- Job: the top of a welding robot's stand; it carries the robot's foot and joins the stand's tubes.
- Datum: the robot's upright axis on the top face; x across, y to the rear.
- Robot foot: 390 mm square, held by eight M12 bolts at (±171, ±131) and (±131, ±171), with nuts and 24 mm washers below.
- Legs below: four 60 mm square tubes, centred at x = ±368, y = −578 and 158.
- Beams below: two 60 mm square tubes along y, centred at x = ±75, from y = −570 to 150.
- Load: about 190 kg of robot, 2,500 N m of overturning and 1,225 N m about the upright axis.
- Indoors, with weld spatter and dust.
- 600 a year.

The overturning moment settles this plate. Shared over the eight bolts, 2,500 N m pulls the outermost with 2.5 × 10⁶ × 215 / 185,600 = 2.9 kN. A 10 mm plate of S235 takes that into the two beams, which pass right under the foot.

The beams' outer sides lie at x = ±105 and the nearest washers start at ±119, so every nut can be reached from below.

The outline is 800 × 800 mm, from y = −610 to 190. It stands 2 mm proud of the legs all round, which leaves a ledge for the weld. The robot stands near the rear edge, so most of the plate lies on the side where the arm reaches out.

Everything is flat, so the laser cuts outline and 13.5 mm holes in one go. The corners have a 3 mm radius. The plate is coated after the tubes are welded on.

The model, in FreeCAD:

```python
"""Stand top."""

import FreeCAD as App
import Part
from FreeCAD import Vector

Z = Vector(0, 0, 1)
CLEARANCE = {12: 13.5}

STAND_HALF, STAND_FRONT, STAND_BACK, STAND_T = 400, -610, 190, 10
FOOT_BOLTS = [App.Rotation(Z, a).multVec(Vector(171, s * 131, 0)) for a in (0, 90, 180, 270) for s in (-1, 1)]

top = Part.makeBox(2 * STAND_HALF, STAND_BACK - STAND_FRONT, STAND_T, Vector(-STAND_HALF, STAND_FRONT, -STAND_T))
top = top.makeFillet(3, [e for e in top.Edges if e.BoundBox.ZLength > STAND_T / 2])

# foot bolts
top = top.cut([Part.makeCylinder(CLEARANCE[12] / 2, STAND_T, p - Z * STAND_T) for p in FOOT_BOLTS])

result = top
Part.show(result)
```
